Where a cable bundle enters a robot's hollow arm, this part keeps brick chips and water out of the slot. Datum: the face of the conduit's clamp (x 0) on a flat pad, left as cast (z 0).

- The slot is up to 114 mm long and 55 mm wide, centred on x 73.
- The bundle, about 27 mm thick, comes out of the clamp 40 mm above the pad and turns down into the slot.
- The clamp is a block, 112 mm wide and 80 mm high, and closes off that end.
- The flat of the pad runs to x 169 and is 110 mm wide.
- The arm tips to any angle, so water can come from every side.
- Crews may pull on it with 300 N.
- Each robot has two such slots, which makes 400 a year.

The bundle comes in high and leaves low, and the hood follows it. Its roof is 72 mm high as far as x 49, then rounds off and slopes to a low toe at x 146. Chips slide off, and the hood stays under the clamp's height. The mouth stands open against the clamp, which shuts it to chips.

I mould it in ABS with 3 mm walls. Sheet metal would need seams in just the places that get wet. The walls have 1° of draft, and the edges of the roof are well rounded. The mouth's edge has no draft, as it lies flat against the clamp, so the tool gets one slide there. With two per robot that is worth having.

A flange, 164 × 100 mm, runs round three sides of the slot and fits on the flat of the pad. Four M4 screws hold it down on a bed of sealant. That bed leaves out the mouth, which only butts against the clamp, so water would creep in there and under the clamp. I therefore have a 3 mm bead of sealant laid across the pad at the clamp's foot, as wide as the flange, before the hood goes on. Once the hood is screwed down, a second 3 mm bead fills the corner between hood and clamp, from one edge of the flange over the roof to the other. Laid sooner, it would be wiped off as the hood comes down. The clamp stands 8 mm above the roof, which leaves room for it. A fillet where the hood rises from the flange spreads the load of a pull, which is still to be tested.

The model, in CadQuery:

```python
"""Slot hood."""

import cadquery as cq

CLEARANCE = {3: 3.4, 4: 4.5, 5: 5.5, 6: 6.6, 8: 9, 10: 11, 12: 13.5, 16: 17.5, 20: 22}

# shuts each slot, bedded on sealant, with a bead across the clamp's foot and one round the mouth
flange = (164, 100)
length = 146
width = 66
height = 72
roof = 56
toe = 18
wall = 3
screws = (124, 84)


def hood_scoop(inset=0):
    """It starts at the conduit clamp, on x = 0, and is open there and below."""
    end, top = length - inset, height - inset
    sides = cq.Workplane("XY").rect(3 * end, width - 2 * inset).extrude(height + 10, taper=1)
    return (
        cq.Workplane("XZ")
        .polyline([(0, 0), (end, 0), (end - 1, toe - inset / 2), (roof - inset / 3, top), (0, top)])
        .close()
        .extrude(width, both=True)
        .edges(cq.selectors.BoxSelector((1, -1, 1), (end + 1, 1, top + 1)))
        .fillet(24 - inset)
        .intersect(sides)
        .edges()
        .filter(lambda e: abs(e.Center().y) > 1 and e.Center().x > 1 and e.Center().z > 1)
        .fillet(12 - inset)
    )


hood = (
    cq.Workplane("XY")
    .box(*flange, wall, centered=(False, True, False))
    .edges("|Z and >X")
    .fillet(22)
    .faces(">Z")
    .workplane(origin=(76, 0, 0))
    .rect(*screws, forConstruction=True)
    .vertices()
    .hole(CLEARANCE[4])
)
hood = (
    hood.union(hood_scoop())
    .edges(cq.selectors.BoxSelector((1, -width / 2, wall - 0.01), (length, width / 2, wall + 0.01)))
    .fillet(wall / 2)
    .cut(hood_scoop(wall))
)

result = hood
```
